Screwed by hand into a fixed head, this bowl surrounds a filter element, gathers 300 ml of oily water below it and holds 16 bar; 10,000 are needed a year. From the lower rim of the head's collar upward come a 112 mm mouth 4 mm deep, a female three-start Tr108 x 6 (P2) thread from 5 to 17 mm, a 104 mm bore from 22.5 mm for a 3 mm O-ring, and a stop shoulder at 30 mm; the element's lugs, 99 mm across, rest on the bowl's rim with 93.8 mm toes inside it, and its 83 mm foot hangs down to −219 mm. An R1/2 valve drains the lowest point, and a level lens plugs into the side with a round-ended skirt, 10 mm wide on 23 mm centres and 3 mm deep, round a channel 6 mm wide, inside a 1.5 mm O-ring and under a 66 by 22 mm frame with two M3 screws 52 mm apart.

A deep, closed vessel in this number is die-cast in aluminium A380 round one long slide, which asks for 1° of draft in the bore. The neck, window seat and threads are then machined.

The 103.8 mm nose has a 99.2 mm groove, for 20% squeeze. Only 2.3 mm of wall remains under it, at 1.6 × 47.3 / 2.3 = 33 MPa. The rim's bore is 94.8 mm: the toes fit inside and the lugs can't.

A rounded pad inside the wall gives depth for the lens's gland and lets the M3 holes end blind, so they can't leak. It runs down to the floor, because the slide must draw out upward. Two 5 mm holes, 24 mm apart, admit liquid and air to the lens.

The sump holds about 440 ml below the element. Its floor falls 3 mm toward the drain, whose boss is tapped right through over 9.5 mm. A raised arrow on the side shows which way to loosen the bowl.

The model, in CadQuery:

```python
"""Bowl."""

from math import radians, sqrt, tan
import cadquery as cq

DRAIN_D = 20.955
JOINT_D, JOINT_MINOR, JOINT_PITCH = 108, 106, 2  # Tr108 x 6 (P2), ISO 2901, between head and bowl
JOINT_STARTS, JOINT_ANGLE = 3, 30
JOINT_CLEAR, JOINT_ROOT_W = 0.25, 0.7  # once coated, 0.22 stays free over each crest and 0.14 between the flanks
JOINT_LEAD, JOINT_DEPTH = JOINT_STARTS * JOINT_PITCH, (JOINT_D - JOINT_MINOR) / 2 + JOINT_CLEAR
FRAME_SCREW_D = 3
FRAME_SCREW_MINOR = 2.5
DRILL_POINT = 0.18  # of the drill's diameter, at 140 degrees
DRAFT = 1
ARROW_L, ARROW_W, ARROW_TIP_L, ARROW_TIP_W, ARROW_H = 32, 2, 5, 7, 0.6
COLLAR_R = 58.5
JOINT_FROM_Z, JOINT_TO_Z, JOINT_CHAMFER = 5, 17, 0.7  # the threads overlap for two turns
SEAL_D = 104
STOP_Z = 30
LIP_R, LIP_L, SHOULDER_L = 55.5, 1.5, 6
BARREL_TOP_R, BARREL_MID_R, BARREL_END_R = 50, 47.3, 41
BARREL_MID_Z, BOWL_END_Z = -160, -314
BOSS_R, BOSS_Z = 20.5, -319
PANEL_L, PANEL_W, PANEL_H, PANEL_Z = 44, 54, 0.6, -153
NECK_ROOT_R, NECK_RELIEF_R, NOSE_D = JOINT_MINOR / 2 - JOINT_CLEAR, 52.6, SEAL_D - 0.2
BOWL_RING_Z = 25
BOWL_GROOVE_D, BOWL_GROOVE_W = 99.2, 4  # 20% squeeze
BORE_TOP_R, BORE_END_R, BORE_BOW = 47.4, 38.2, 0.6
BORE_MID_R = BORE_TOP_R - (STOP_Z - BARREL_MID_Z) * tan(radians(DRAFT))
DRAIN_THREAD_L, DRAIN_MOUTH_D = 9.5, 21.6  # tapped through, for which ISO 7-1 asks 9.1
WELL_R, WELL_Z, FLOOR_FALL, FLOOR_BLEND = 18, BOSS_Z + DRAIN_THREAD_L, 3, 4  # the floor falls toward the drain
WINDOW_Z, WINDOW_X = -262.5, 41
FRAME_L = 66
FRAME_W = 22
FRAME_T = 7.5
SEAT_MARGIN, PAD_X, PAD_ROUND, PAD_OVERHANG, PAD_BLEND = 0.5, 33.2, 15, 5, 3
LENS_CENTRES = 23
CHANNEL_W = 6
GLAND_W = 12.3
GLAND_H = 3.1
GLAND_CHAMFER = 0.4
LEVEL_HOLE_D = 5  # one for liquid and one for air, at the channel's ends
LEVEL_HOLE_PITCH = LENS_CENTRES + CHANNEL_W - LEVEL_HOLE_D
FRAME_HOLE_PITCH = 52
FRAME_TAP_L, FRAME_DRILL_L = 5.25, 6  # blind
WINDOW = cq.Plane(origin=(-WINDOW_X, 0, WINDOW_Z), xDir=(0, 0, 1), normal=(-1, 0, 0))


def groove(land_r, root_r, middle, width):
    """The corners of an O-ring groove, rising, or falling if the width is negative."""
    return [(land_r, middle - width / 2), (root_r, middle - width / 2), (root_r, middle + width / 2), (land_r, middle + width / 2)]


def turned(outline):
    """Revolves corners (radius, height) about the upright axis."""
    return cq.Workplane("XZ").polyline(outline).close().revolve()


def tapped_hole(major, minor, tap_length, drill_length):
    """A blind hole below its mouth at the origin, with the drill's point."""
    r, core = major / 2, minor / 2
    return turned([(0, 0), (r, 0), (r, -tap_length), (core, -tap_length), (core, -drill_length), (0, -drill_length - DRILL_POINT * minor)])


def joint_ring(outline, root_r, outward, phase):
    """A turned ring with the joint's thread; its grooves open outward (1) or inward (-1)."""
    rise = JOINT_DEPTH + JOINT_CLEAR
    foot, mouth = JOINT_ROOT_W / 2, JOINT_ROOT_W / 2 + rise * tan(radians(JOINT_ANGLE / 2))
    helix = cq.Workplane(obj=cq.Wire.makeHelix(JOINT_LEAD, JOINT_LEAD, root_r))
    turn = (
        cq.Workplane("XZ")
        .polyline([(root_r, -foot), (root_r + outward * rise, -mouth), (root_r + outward * rise, mouth), (root_r, foot)])
        .close()
        .sweep(helix, isFrenet=True)
    )
    ring = turned(outline)
    for z in range(JOINT_FROM_Z - JOINT_LEAD - JOINT_PITCH, JOINT_TO_Z + JOINT_PITCH, JOINT_PITCH):
        ring = ring.cut(turn.translate((0, 0, z + phase)))
    return ring


def emboss(body, plane, outline, height):
    """Raises an outline, drawn on a plane through the body, on the side that the plane looks to."""
    relief = cq.Workplane(plane).placeSketch(outline).extrude(COLLAR_R)
    return body.union(relief.intersect(body.translate(plane.zDir * height)))


def arrow():
    """Points toward -x."""
    tip, barb = -ARROW_L / 2, ARROW_TIP_L - ARROW_L / 2
    half = [(tip, 0), (barb, ARROW_TIP_W / 2), (barb, ARROW_W / 2), (-tip, ARROW_W / 2)]
    return cq.Sketch().polygon(half + [(x, -y) for x, y in reversed(half)])


def bowl_barrel():
    """The bowl's outside, from the lip down to the drain boss."""
    boss_root_r = BOSS_R + 0.3
    barrel = (
        cq.Workplane("YZ")
        .moveTo(BARREL_TOP_R, -SHOULDER_L)
        .spline([(BARREL_MID_R, BARREL_MID_Z), (BARREL_END_R, BOWL_END_Z)], includeCurrent=True)
        .lineTo(boss_root_r, BOWL_END_Z)
        .lineTo(BOSS_R, BOSS_Z)
        .lineTo(0, BOSS_Z)
        .lineTo(0, 0)
        .lineTo(LIP_R, 0)
        .close()
        .revolve()
    )
    for edge_r, radius in ((BARREL_TOP_R, 5), (BARREL_END_R, 2.5), (boss_root_r, 1), (BOSS_R, 0.8)):
        barrel = barrel.edges("%CIRCLE").filter(lambda e: abs(e.radius() - edge_r) < 0.01).fillet(radius)
    return barrel


def bowl_hollow():
    # The bowl's inside
    floor_z, pad_z = WELL_Z + FLOOR_FALL, WINDOW_Z + FRAME_L / 2 + PAD_OVERHANG
    top, corner = cq.Vector(BORE_MID_R, BARREL_MID_Z), cq.Vector(BORE_END_R, floor_z)
    # The side is an arc, bowed outward
    chord = corner - top
    outward = cq.Vector(-chord.y, chord.x).normalized()
    side_middle = (top + corner) * 0.5 + outward * BORE_BOW
    side_r = (chord.Length**2 / 4 + BORE_BOW**2) / (2 * BORE_BOW)
    side_centre = side_middle - outward * side_r
    # The blend touches the side and the sloping floor
    fall = (cq.Vector(WELL_R, WELL_Z) - corner).normalized()
    above_corner = corner + cq.Vector(fall.y, -fall.x) * FLOOR_BLEND
    reach = above_corner - side_centre
    along = reach.dot(fall)
    setback = -along - sqrt(along**2 - reach.dot(reach) + (side_r - FLOOR_BLEND) ** 2)
    blend_centre = above_corner + fall * setback
    blend_start = side_centre + (blend_centre - side_centre).normalized() * side_r
    blend_middle = blend_centre + (corner - blend_centre).normalized() * FLOOR_BLEND
    blend_end = corner + fall * setback
    hollow = (
        cq.Workplane("YZ")
        .moveTo(top.x, top.y)
        .threePointArc((side_middle.x, side_middle.y), (blend_start.x, blend_start.y))
        .threePointArc((blend_middle.x, blend_middle.y), (blend_end.x, blend_end.y))
        .lineTo(WELL_R, WELL_Z)
        .lineTo(0, WELL_Z)
        .lineTo(0, STOP_Z)
        .lineTo(BORE_TOP_R, STOP_Z)
        .close()
        .revolve()
    )
    # A rounded pad behind the window takes its gland and screws, and blends into the floor
    pad_l = pad_z - BOWL_END_Z
    pad = cq.Solid.makeCone(
        PAD_ROUND,
        PAD_ROUND + pad_l * tan(radians(DRAFT / 2)),
        pad_l,
        cq.Vector(-PAD_X - PAD_ROUND, 0, pad_z),
        cq.Vector(0, 0, -1),
    )
    around_pad = cq.selectors.BoxSelector(
        (-BORE_TOP_R, -PAD_ROUND, BOWL_END_Z), (-PAD_X + PAD_BLEND, PAD_ROUND, pad_z + 1), boundingbox=True
    )
    # The pad's own rim stays sharp
    return (
        hollow.cut(cq.Workplane(obj=pad))
        .edges(around_pad)
        .filter(lambda e: not (e.geomType() == "CIRCLE" and abs(e.radius() - PAD_ROUND) < 0.01))
        .fillet(PAD_BLEND)
    )


BOWL_NOSE = [(NOSE_D / 2 - 0.6, STOP_Z), (NOSE_D / 2, STOP_Z - 1)]
NECK_CREST = [(NOSE_D / 2, JOINT_TO_Z), (NECK_RELIEF_R, JOINT_TO_Z), (JOINT_D / 2, JOINT_TO_Z - JOINT_CHAMFER), (JOINT_D / 2, JOINT_FROM_Z)]


def bowl_outside():
    """The barrel with its raised panel, on which an arrow shows the way to loosen it."""
    middle = cq.Plane.named("YZ", (0, 0, PANEL_Z))
    panel = cq.Sketch().rect(PANEL_W, PANEL_L).vertices().fillet(2).reset()
    return emboss(emboss(bowl_barrel(), middle, panel, PANEL_H), middle, arrow(), ARROW_H)


# Neck: nose with the O-ring's groove, thread, relief and lip
neck = turned([(0, STOP_Z), *BOWL_NOSE, *groove(NOSE_D / 2, BOWL_GROOVE_D / 2, BOWL_RING_Z, -BOWL_GROOVE_W), *NECK_CREST[:2],
               (NECK_RELIEF_R, LIP_L), (LIP_R, LIP_L), (LIP_R, 0), (0, 0)])
bowl = bowl_outside().union(neck)

# The window's flat seat, and the gland that the lens plugs into
seat = cq.Workplane(WINDOW).slot2D(FRAME_L + 2 * SEAT_MARGIN, FRAME_W + 2 * SEAT_MARGIN).extrude(FRAME_T)
gland = cq.Workplane(WINDOW).slot2D(LENS_CENTRES + GLAND_W, GLAND_W).extrude(-GLAND_H)
gland_mouth_w = GLAND_W + 2 * GLAND_CHAMFER
gland_mouth = (
    cq.Workplane(WINDOW)
    .slot2D(LENS_CENTRES + gland_mouth_w, gland_mouth_w)
    .workplane(offset=-GLAND_CHAMFER)
    .slot2D(LENS_CENTRES + GLAND_W, GLAND_W)
    .loft(ruled=True)
)
bowl = bowl.cut(seat).cut(gland).cut(gland_mouth).cut(bowl_hollow())

level_holes = (
    cq.Workplane(WINDOW)
    .rarray(LEVEL_HOLE_PITCH, 1, 2, 1)
    .circle(LEVEL_HOLE_D / 2)
    .extrude(-(WINDOW_X - PAD_X + 2))
)
frame_hole = tapped_hole(FRAME_SCREW_D, FRAME_SCREW_MINOR, FRAME_TAP_L, FRAME_DRILL_L).val()
frame_holes = (
    cq.Workplane(WINDOW)
    .rarray(FRAME_HOLE_PITCH, 1, 2, 1)
    .eachpoint(lambda place: frame_hole.moved(place), useLocalCoordinates=True)
)
bowl = bowl.cut(level_holes).cut(frame_holes)

bowl = (
    bowl.copyWorkplane(cq.Workplane("YX", origin=(0, 0, BOSS_Z)))
    .cskHole(DRAIN_D, DRAIN_MOUTH_D, 118, DRAIN_THREAD_L)
)
bowl = bowl.union(joint_ring([*NECK_CREST, (NOSE_D / 2, JOINT_FROM_Z)], NECK_ROOT_R, 1, -JOINT_PITCH / 4))

result = bowl
```
